Inside the robot's elbow, a steel pipe brings a bundle of wires and air hoses, 19.4 mm across, down into a column. The column turns 225° each way about the pipe at up to 708°/s. I need a part in the column's flange that steadies the pipe's free end and protects the bundle where it leaves and twists.

Heights are from a step in the flange, up positive. Above the step is a Ø50 pocket, closed at +3.0 mm by another part with a Ø32 opening. Below it a Ø38.2 hole runs down to -2.5 mm, and then the column is open for at least 69 mm across. The pipe is Ø22 with a 1 mm wall, comes from above and ends at -2.5 mm, with a 0.3 mm chamfer inside that end. No lubrication is planned, and there is no room for screws. 400 a year, please.

The pipe turns in this part without grease, at 12.4 rad/s × 11 mm = 136 mm/s. Acetal slides well on steel at that speed and is soft towards cables. At 400 a year it is turned from rod.

A flange of Ø49.8 × 2.9 mm lies in the pocket with 0.1 mm of play in height, so the part above keeps it in and no screws are needed. A Ø37.8 hub passes down through the flange's hole into the column.

The pipe enters a Ø22.3 seat, 6.4 mm deep, and ends 1 mm before its shoulder. Below the shoulder the bore is 19.8 mm, slightly less than the pipe's 20 mm, so with the pipe central the bundle rests on plastic and not on the pipe's edge. The seat's play lets the pipe stand 0.15 mm to one side, where its edge then shows by 0.15 - 0.1 = 0.05 mm; the chamfer inside the pipe's end keeps that edge blunt, and must not be left out. The mouth then opens with a 6 mm radius. As the lines twist and lean outward, they bend over that curve instead of a corner.

The part in CadQuery (millimetres):

```python
"""J2 pipe guide. Lies in the column flange's pocket. Drawn upside down: z = 0 is the part's upper face, 2.9 mm above the pocket's step, and z points down into the column."""

import cadquery as cq

LEAD_IN = 0.5
J2_PIPE = (22, 1)  # diameter, wall
GUIDE_PLAY, BELL_R = 0.3, 6


def pipe_guide(pipe, flange_d, flange_t, hub, seat_l):
    """The bearing for a pipe's far end, with a bell mouth that keeps the harness off the pipe's edge; the pipe enters at z = 0."""
    # Its bore, a little under the pipe's, and its height.
    bore, top = pipe[0] - 2 * pipe[1] - 0.2, seat_l + BELL_R + 0.5
    seat = pipe[0] + GUIDE_PLAY

    flange = cq.Workplane("XY").circle(flange_d / 2).extrude(flange_t).edges("%CIRCLE").chamfer(0.3)
    neck = cq.Workplane("XY").circle(hub / 2).extrude(top).faces(">Z").edges().chamfer(LEAD_IN)
    return (
        flange.union(neck)
        .faces(">Z").workplane(origin=(0, 0, top)).hole(bore)
        .faces(">Z").edges(cq.selectors.RadiusNthSelector(0)).fillet(BELL_R)
        .faces("<Z").workplane(origin=(0, 0, 0)).hole(seat, seat_l)
        .faces("<Z").edges(cq.selectors.RadiusNthSelector(0)).chamfer(1)
    )


result = pipe_guide(J2_PIPE, flange_d=49.8, flange_t=2.9, hub=37.8, seat_l=6.4)
```
